On a spraying drone's landing gear, each wheel hangs between two flat plates. This part ties the plates to the skid tube; at one of its two places on each skid it is also the foot that the machine stands on.

1. The skid is a 20 mm round aluminium tube. Its axis is the datum.
2. The plates lie parallel to the tube, 18 mm to either side of the axis. An M4 bolt crosses both of them 14 mm above the axis.
3. The floor is 13 mm below the axis.
4. A hard landing puts 455 N on the foot.
5. It must not slide or turn on the tube, and the tube must not be drilled.
6. Yearly need: 1,200.

The bolt that holds the plates can also do the gripping. I make a split ring with two ears that fill the 36 mm between the plates. A 4 mm slit runs from the bore out between the ears, and tightening the bolt closes it on the tube. No hole weakens the skid there.

The outside radius is 13 mm, as the floor asks, which leaves a 3 mm wall under the tube. The foot is on the side away from the slit, so landing loads press on unbroken metal.

The whole profile is milled from 12 mm 6061-T6 plate, and only the 4.5 mm bolt hole is drilled from the side. Fillets of 1.8 mm join the ears to the ring.

The model, in FreeCAD:

```python
"""Skid collar. The tube runs along z; the slit and the bolt lie toward +x."""

import FreeCAD as App
import Part
from FreeCAD import Vector

CLEAR = {3: 3.4, 4: 4.5, 5: 5.5, 6: 6.6}
SKID_D = 20
SKID_Z = 13
COLLAR_T = 12
COLLAR_W = 36
COLLAR_BOLT = 14
COLLAR_EAR_H = 10
COLLAR_SLIT = 4
SIDES = (-1, 1)


def both_sides(points):
    return [(x, side * y) for side in SIDES for x, y in points]


def nearest(shape, corners):
    return [min(shape.Edges, key=lambda e: (e.CenterOfMass - Vector(*corner, 0)).Length) for corner in corners]


def bore(shape, point, way, d, depth):
    """A plain hole, cut into the given shape."""
    return shape.cut(Part.makeCylinder(d / 2, depth, Vector(*point), Vector(*way)))


bottom = Vector(0, 0, -COLLAR_T / 2)

ear = Part.makeBox(
    COLLAR_EAR_H, COLLAR_W, COLLAR_T,
    Vector(COLLAR_BOLT - COLLAR_EAR_H / 2, -COLLAR_W / 2, -COLLAR_T / 2),
)
ear = ear.makeFillet(1, [e for e in ear.Edges if e.BoundBox.ZLength > COLLAR_T / 2])

collar = Part.makeCylinder(SKID_Z, COLLAR_T, bottom).fuse(ear).removeSplitter()
collar = collar.makeFillet(1.8, nearest(collar, both_sides([(COLLAR_BOLT - COLLAR_EAR_H / 2, SKID_D / 2)])))
collar = collar.cut(Part.makeCylinder(SKID_D / 2, COLLAR_T, bottom))
collar = collar.cut(Part.makeBox(2 * COLLAR_BOLT, COLLAR_SLIT, COLLAR_T, Vector(0, -COLLAR_SLIT / 2, -COLLAR_T / 2)))
collar = bore(collar, (COLLAR_BOLT, -COLLAR_W / 2, 0), (0, 1, 0), CLEAR[4], COLLAR_W)

result = collar
Part.show(result)
```
